When a robot vacuum cleaner touches furniture, its bumper moves up to 4 mm back. This lever passes the motion on to a light gate.

Datum: the pivot's axis at its seat; x right, y forward, z up, in mm.

- Pivot: a fixed post, 4.4 across and 3.3 high, with a flanged screw on top.
- Bumper: its inner wall is an arc of radius 162.5 about (−58, −127). It touches the lever near (25, 12). The bumper also floats up to 3 mm to each side.
- Light gate: infrared, centred on (−24, −21), with a 4 mm slot that is open from below between z 11.5 and 17.5. The slot runs at right angles to the line from the pivot. The beam must be blocked at rest and open when the bumper is pushed.
- Return spring: about 0.5 N, hooked at (−10.5, −9) and pulling toward (−18, −35), at z 5.6.
- Rest post: 3 across, at (−17.8, −20.7).
- Runs dry, among fine dust.
- 300,000 a year.

Dry sliding on a plastic post calls for acetal. It must be coloured black with carbon black, since natural acetal lets some of the gate's infrared through. The flat shape with upright pegs suits a simple two-part injection mould.

The lever is 3 mm thick, so the screw's flange leaves it 0.3 mm of end play. Its 4.6 mm bore turns freely on the post. The short arm ends in a 2.5 mm radius that slides along the bumper's wall. It is 26.4 mm long and the other arm 31.9 mm. Four millimetres of bumper travel turn the lever by about 11°, which moves the flag 6 mm.

The flag is 4 mm long in its direction of travel, so it covers the beam at rest and leaves it well before the end. It is 1.8 mm thick in the 4 mm slot and reaches 4 mm up into it. A 2.6 mm peg takes the spring's hook. The flag's arm meets the rest post, which stops the lever when the bumper floats away from it.

The part in FreeCAD (millimetres):

```python
"""Right bump lever."""

import math
import FreeCAD as App
import Part
from FreeCAD import Vector

DRAFT = 1
LEAN = 0.6  # draft of tall walls and posts
R_BUMPER_IN = 162.7
BUMPER_Y = 4  # its centre lies this far forward
LEVER_AT, LEVER_Z, LEVER_T = Vector(58, 131, 0), 34.5, 3
LEVER_TIP_ANGLE = 59
LEVER_TIP_R = 2.5
FLAG_AT = Vector(34, 110, 0)
LEVER_PEG = Vector(47.5, 122, 0)
PEG_D = 2.6
BOARD_Z = 55
GATE_ANGLE = 41  # the light gates lie along the levers' flag arms


def polar(r, angle, about):
    return about + Vector(r * math.cos(math.radians(angle)), r * math.sin(math.radians(angle)), 0)


def pad(xs, ys, z0, z1, draft=DRAFT):
    """A drafted block that has these sizes at z0."""
    wires = []
    for z in (z0, z1):
        inset = abs(z - z0) * math.tan(math.radians(draft))
        x0, x1 = xs[0] + inset, xs[1] - inset
        y0, y1 = ys[0] + inset, ys[1] - inset
        wires.append(Part.makePolygon([Vector(x0, y0, z), Vector(x1, y0, z), Vector(x1, y1, z), Vector(x0, y1, z), Vector(x0, y0, z)]))
    return Part.makeLoft(wires, True, True)


def hull(a, ra, b, rb):
    """The outline round two circles."""
    way = math.degrees(math.atan2(b.y - a.y, b.x - a.x))
    turn = math.degrees(math.acos((ra - rb) / a.distanceToPoint(b)))
    a1, a2 = polar(ra, way + turn, a), polar(ra, way - turn, a)
    b1, b2 = polar(rb, way - turn, b), polar(rb, way + turn, b)
    edges = [
        Part.Arc(a1, polar(ra, way + 180, a), a2).toShape(),
        Part.LineSegment(a2, b1).toShape(),
        Part.Arc(b1, polar(rb, way, b), b2).toShape(),
        Part.LineSegment(b2, a1).toShape(),
    ]
    return Part.Face(Part.Wire(edges))


def lever_tip():
    return polar(R_BUMPER_IN - 0.2 - LEVER_TIP_R, LEVER_TIP_ANGLE, Vector(0, BUMPER_Y, 0))


def make_right_bump_lever():
    tip, flag, peg = [p - LEVER_AT for p in (lever_tip(), FLAG_AT, LEVER_PEG)]
    up = Vector(0, 0, LEVER_T)
    arms = [hull(Vector(0, 0, 0), 3.2, tip, LEVER_TIP_R).extrude(up), hull(Vector(0, 0, 0), 3.2, flag, 2.2).extrude(up)]
    lever = Part.makeCylinder(4.6, LEVER_T).multiFuse(arms)
    lever = lever.cut(Part.makeCylinder(2.3, LEVER_T + 2, Vector(0, 0, -1)))

    h = 9 - LEVER_T
    post = Part.makeCone(PEG_D / 2, PEG_D / 2 - h * math.tan(math.radians(DRAFT)), h, peg + up)

    # the flag stands in the light gate until the bumper is pushed
    blade = pad((-0.9, 0.9), (-2, 2), LEVER_T, BOARD_Z - LEVER_Z - 5, draft=LEAN)
    blade.Placement = App.Placement(flag, App.Rotation(Vector(0, 0, 1), GATE_ANGLE))
    return lever.multiFuse([post, blade]).removeSplitter()


result = make_right_bump_lever()
Part.show(result)
```
